We need a lift-off hatch lid for a small unmanned survey boat that works in sun and salt spray; 40 a year. Datum is the centre of the hatch rim's top face, X along the boat. The rim is 462 × 312 mm at its top, stands 16 mm above the deck, and its sides lean out 20°. A sponge seal, 436 × 284 mm overall, lies on it and is 5.9 mm thick when closed.

Two rubber straps, 6 mm thick, pull 105 N each. They rise from pivots at Y ±204, 38 mm below the datum, bend over the lid's long edges and hook on posts held by M4 screws at X 0, Y ±112. A separate stiffening frame, 380 × 239 mm, is bonded underneath and takes the straps' pull. The next housing begins 262 mm away along X. Spray must run off outside the seal.

The lid has to press evenly on a soft seal, shed water and survive sunlight. I form it from ASA, which weathers well, over a simple tool that suits 40 a year. Because the frame carries the straps' pull, the skin can be 3 mm.

The top is 480 × 330 mm and the lid is 20 mm deep. Its sides slope 25°, so it leaves the tool easily, and it grows to about 499 × 349 mm at the foot, which leaves about 13 mm to the next housing. With the seal closed, the skirt hangs 11 mm below the rim's top, so spray drips outside the seal. It stays 5 mm above the deck and about 11 mm clear of the rim all round, so only the seal carries the lid.

The top edges have a 10 mm radius, over which a 6 mm rubber strap can bend without a sharp crease. Two 4.5 mm holes take the M4 screws of the strap posts. They pierce the lid inside the seal, so the posts must be bedded in sealant to keep spray out of the hatch.

CAD program (FreeCAD, mm):

```python
"""Hatch lid. Z = 0 is the foot of its skirt, 11.1 mm below the rim's top face when the seal is closed."""

import FreeCAD as App
import Part
from FreeCAD import Vector
from math import cos, radians, tan

EDGE_R = 10
COAMING_SLOPE = 25
LID_L, LID_W, LID_R, LID_H, LID_WALL = 480, 330, 18, 20, 3
KEEPER_Y = 112
CLEAR = {3: 3.4, 4: 4.5, 5: 5.5, 6: 6.6, 8: 9}


def cosd(angle):
    return cos(radians(angle))


def tand(angle):
    return tan(radians(angle))


def level(part, z):
    """The edges that lie at this height."""
    return [e for e in part.Edges if all(abs(v.Z - z) < 0.01 for v in e.Vertexes)]


def rounded_rectangle(length, width, corner, z):
    """A centred wire with round corners at height z."""
    x, y = length / 2, width / 2
    cx, cy = x - corner, y - corner
    up = Vector(0, 0, 1)
    return Part.Wire([
        Part.makeLine(Vector(x, -cy, z), Vector(x, cy, z)),
        Part.makeCircle(corner, Vector(cx, cy, z), up, 0, 90),
        Part.makeLine(Vector(cx, y, z), Vector(-cx, y, z)),
        Part.makeCircle(corner, Vector(-cx, cy, z), up, 90, 180),
        Part.makeLine(Vector(-x, cy, z), Vector(-x, -cy, z)),
        Part.makeCircle(corner, Vector(-cx, -cy, z), up, 180, 270),
        Part.makeLine(Vector(-cx, -y, z), Vector(cx, -y, z)),
        Part.makeCircle(corner, Vector(cx, -cy, z), up, 270, 360),
    ])


def mound(length, width, corner, top, bottom, skin, slope, edge=EDGE_R):
    """A rounded block with sloping sides, sized at its top; skin gives the face that lies so far inside it."""
    grow = (top - bottom) * tand(slope) - skin / cosd(slope)
    top_grow = grow - (top - skin - bottom) * tand(slope)
    block = Part.makeLoft([
        rounded_rectangle(length + 2 * grow, width + 2 * grow, corner + grow, bottom),
        rounded_rectangle(length + 2 * top_grow, width + 2 * top_grow, corner + top_grow, top - skin),
    ], True, True)
    return block.makeFillet(edge - skin, level(block, top - skin))


def lid_form(skin, bottom):
    return mound(LID_L, LID_W, LID_R, LID_H, bottom, skin, COAMING_SLOPE)


lid = lid_form(0, 0).cut(lid_form(LID_WALL, -10))
for y in (KEEPER_Y, -KEEPER_Y):
    lid = lid.cut(Part.makeCylinder(CLEAR[4] / 2, LID_H + 2, Vector(0, y, -1)))

result = lid
Part.show(result)
```
